To change a tail rotor's pitch, a sleeve slides along the spinning shaft and moves two links. This yoke joins sleeve and links. Datum: level with the links' pins; z along the shaft toward the rotor, x along the blades.

- The sleeve is 9.96 across, and the yoke is bonded to it.
- A bearing's inner ring, 12.9 across, ends at z = -8. A circlip sits at z = 3.5. The yoke must fill the space between.
- At mid-stroke, parts that don't spin reach up to z = -5.5 outside a radius of 8.
- The sleeve slides 5.5 mm each way from mid-stroke. A bellcrank's fork moves it, 30.4 from the fork's pivot. The pivot stands at z = -10.5 at mid-stroke, 30 from the shaft's axis. The fork's two arms are 10 wide along z, and pass the axis at a distance of 17.1.
- The links pivot at y = 16 and y = -16, one on the face at x = 4.5 and the other at x = -4.5. Their shoulder screws have M3 threads 7 long.
- It pushes and pulls with up to 190 N, and spins at 6,250 rpm.

Annual need: 100.

The yoke has two jobs at different radii: a narrow spacer against the bearing, and two arms for the links. I mill both in one piece from 7075, since a joint between them would spin at 6,250 rpm.

The spacer is a neck 12.6 across, from z = -8 up to the arms. It touches only the bearing's inner ring, and at mid-stroke holds the arms 2 mm clear of the parts that don't spin. The body ends at z = 3.5, against the circlip.

At full stroke away from the rotor, the yoke strikes the fork, which is 10 wide all along. The fork then leans by asin(5.5/30.4) = 10.4°. The yoke's corners sweep a radius of 20.5, and so pass over the fork as near as 18.7 to its pivot. There its face stands at -10.5 + 5/cos 10.4° - 18.7 × tan 10.4° = -8.85, but the yoke's underside comes down to -3.5 - 5.5 = -9. The corners cut in by 0.15 mm, and the heads of the links' screws by 0.4 mm. Trimming the yoke wouldn't free the heads, which sit where the links need them. So I ask the bellcrank's designer to mill 1.5 mm off the rotor side of both the fork's arms, from 11 to 26 mm from the pivot. The arms then keep 8.5 mm of width there, and the clearance at full stroke becomes 1 mm. The fork doesn't have this relief yet, and the yoke may only run with one that does.

The bore is reamed to 10, so the bond gap is even. The arms form a bar 9 wide, 7 thick and 40 long, swelling to 15 across round the bore. M3 threads run right through it at y = ±16.

The weakest place is beside the bore, where 2 × 2.5 mm remain. Each link's 95 N makes 95 × 16/41 = 37 MPa there.

CAD program (CadQuery, mm):

```python
"""Pitch yoke. Origin: level with its pins; z along the shaft, x along the blades."""

import cadquery as cq

SIDES = (1, -1)  # the arms at +y and -y
SLIDER_X = 36
SLIDER_BEARING = (10, 19, 5)
YOKE_X = 46.5
YOKE_W = 9
TAIL_ARM = 16

yoke = (
    cq.Workplane("XY")
    .circle(7.5)
    .extrude(3.5, both=True)
    .union(cq.Workplane("XY").box(YOKE_W, 2 * TAIL_ARM + 8, 7))
    .edges("|Z")
    .filter(lambda e: 1 < abs(e.Center().y) < 8)
    .fillet(3.2)
)

sleeve = cq.Workplane("XY").circle(12.6 / 2).extrude(SLIDER_X + SLIDER_BEARING[2] / 2 - YOKE_X)
yoke = yoke.union(sleeve).faces(">Z").workplane(origin=(0, 0, 0)).hole(SLIDER_BEARING[0])

bores = (
    cq.Workplane("YZ")
    .pushPoints([(s * TAIL_ARM, 0) for s in SIDES])
    .circle(3 / 2)
    .extrude(YOKE_W / 2, both=True)
)  # M3

result = yoke.cut(bores)
```
